In a wind generator's stator, the last coil of each phase must be joined to a common star bar. This conductor makes that joint and is then cast in resin.

Datum: the stator's centre, with angles from the coil's centre line. The coil's outer edge is straight for 17 mm either side of that line, square to it and 291.5 mm from the centre; the coil's wire end is soldered on along it. The star bar is a 2.4 mm round wire, bent to a 298.36 mm radius at its centre. It passes at the same level, from 8.8° to at least 12.8°. The resin's rim is at 303 mm.

The current is 7.2 A without end, 9.8 A while the braked rotor idles in a 60 m/s storm, and up to 28 A for some 3 s as the rotor is braked, and no air cools it. Both joints are soldered by hand and must hold through years of vibration. Three per stator, 900 a year.

Round copper wire, 2.4 mm thick, has 4.5 mm² and so carries only 1.6 A/mm² at 7.2 A, and 2.2 A/mm² in the storm. The 3 s of braking, at 6.2 A/mm², warm the wire by less than 1 K. It stays cool inside the resin and matches the star bar for soldering.

The link starts with a 39 mm straight. Its first 14 mm lie along the coil's straight outer edge, a lap that is easy to solder, and the rest leads past the coil's rounded corner. One gentle bend of about 9° at a 20 mm radius turns it into the rim's curve. It then follows a 295.9 mm radius for 4°, which lays 21 mm of it against the inside of the star bar. The gap there is 0.04 mm, so solder is drawn in along the whole lap.

Everything lies in one plane, so the wire is bent flat and needs no twist. Its outermost point is at 297.1 mm radius, inside the star bar, so it takes no further room from the resin at the rim.

CAD program (OpenSCAD, mm):

```openscad
// Star link. Leads the end of a phase's last coil to the star bar.

$fn = 96;

MAGNET_R = 230;
MAGNET_L = 80;
COIL_LEG = 21.5;
WIRE_D = 2.4;
WIRE_BEND = 20;
WIRE_LEG = 42;
WIRE_SIDE = 3;
STAR_LAP = 4;  // degrees of the rim over which each phase's end is soldered to the star bar
COIL_OUT = MAGNET_R + MAGNET_L / 2 + COIL_LEG;
WIRE_LAP_X = COIL_OUT + WIRE_D / 2;
WIRE_KNEE = [WIRE_LAP_X - WIRE_BEND, WIRE_LEG];  // the centre of a link's first bend
WIRE_RIM_R = norm(WIRE_KNEE) + WIRE_BEND;

BEND_STEPS = 16;  // segments along each bend
knee = atan2(WIRE_KNEE[1], WIRE_KNEE[0]);  // the angle at which the wire meets the rim

function polar(r, a) = r * [cos(a), sin(a)];

// Each station of the run is a point and the angle of the wire's outward side.
run = concat(
    [[[WIRE_LAP_X, WIRE_SIDE], 0]],
    [for (i = [0 : BEND_STEPS])
        let (a = knee * i / BEND_STEPS)
        [WIRE_KNEE + polar(WIRE_BEND, a), a]],
    [for (i = [1 : BEND_STEPS])
        let (a = knee + STAR_LAP * i / BEND_STEPS)
        [polar(WIRE_RIM_R, a), a]]
);

// Round wire of diameter d along the stations of a flat run.
module wire(run, d) {
    n = $fn;
    last = len(run) - 1;
    points = [
        for (s = run, j = [0 : n - 1])
            let (t = 360 * j / n, p = s[0] + polar(d / 2 * cos(t), s[1]))
            [p[0], p[1], d / 2 * sin(t)]
    ];
    sides = [
        for (i = [0 : last - 1], j = [0 : n - 1])
            let (k = (j + 1) % n)
            [i * n + j, i * n + k, (i + 1) * n + k, (i + 1) * n + j]
    ];
    ends = [
        [for (j = [n - 1 : -1 : 0]) j],
        [for (j = [0 : n - 1]) last * n + j]
    ];
    polyhedron(points = points, faces = concat(sides, ends), convexity = 4);
}

wire(run, WIRE_D);
```
